Datum: the kingpin's axis and the face of the lower fork it stands on.
- Core of a front steering knuckle: it turns on the kingpin and carries the wheel's stub axle and a steering arm.
- Upper fork face at 134 mm.
- Two flanged bronze bushes, one from each end: 25.08 mm outside, 25 mm long, flanges 34 mm across and 3 mm thick. They need grease.
- Stub axle: 32 mm steel bar, axis at 54 mm, outboard, 8 degrees off square to the kingpin.
- Steering arm: 12 mm steel plate, 32 mm wide, on the rear side at about 114 to 127 mm.
- Load: 3 kN upward at the wheel, 125 mm outboard of the kingpin.
- Wet and dirty; 800 a year.

Both attachments are steel and meet the boss on different sides, so I want flat faces to weld to. A sawn length of 40 mm square S355 bar gives them; round bar would need each root shaped to a curve.

Length follows from the forks: 134 mm less two 3 mm flanges and 0.4 mm of end play is 127.6 mm. The 25 mm bore leaves a wall of 7.5 mm and presses the bushes in by 0.08 mm.

The wheel load makes 375 Nm. Bush centres 103 mm apart turn that into 3.7 kN each, and the boss bends to only about 25 MPa.

Welding pulls the bore out of true, so it is reamed afterwards. An M6 hole for a grease nipple is tapped then too, in the front face at the stub's height. It opens into the space between the bushes, from where grease reaches both.

The model, in OpenSCAD:

```openscad
// Spindle boss. z runs up the kingpin's axis, with the lower fork's face at z = 200; x points forward.

$fn = 96;

AXLE_Z = 254;
KINGPIN_Z = [200, 334];
BOSS = 40;
BUSH_D = 25;
BUSH_FLANGE = 3;
NIPPLE = [BOSS / 2, 0, AXLE_Z];
BOSS_Z = [KINGPIN_Z[0] + BUSH_FLANGE + 0.2, KINGPIN_Z[1] - BUSH_FLANGE - 0.2];
eps = 0.01;

difference() {
    translate([0, 0, BOSS_Z[0]])
        linear_extrude(BOSS_Z[1] - BOSS_Z[0])
            difference() {
                square(BOSS, center = true);
                circle(d = BUSH_D);
            }
    translate(NIPPLE + [eps, 0, 0])
        rotate([0, -90, 0])
            cylinder(d = 6, h = 10 + eps);  // M6
}
```
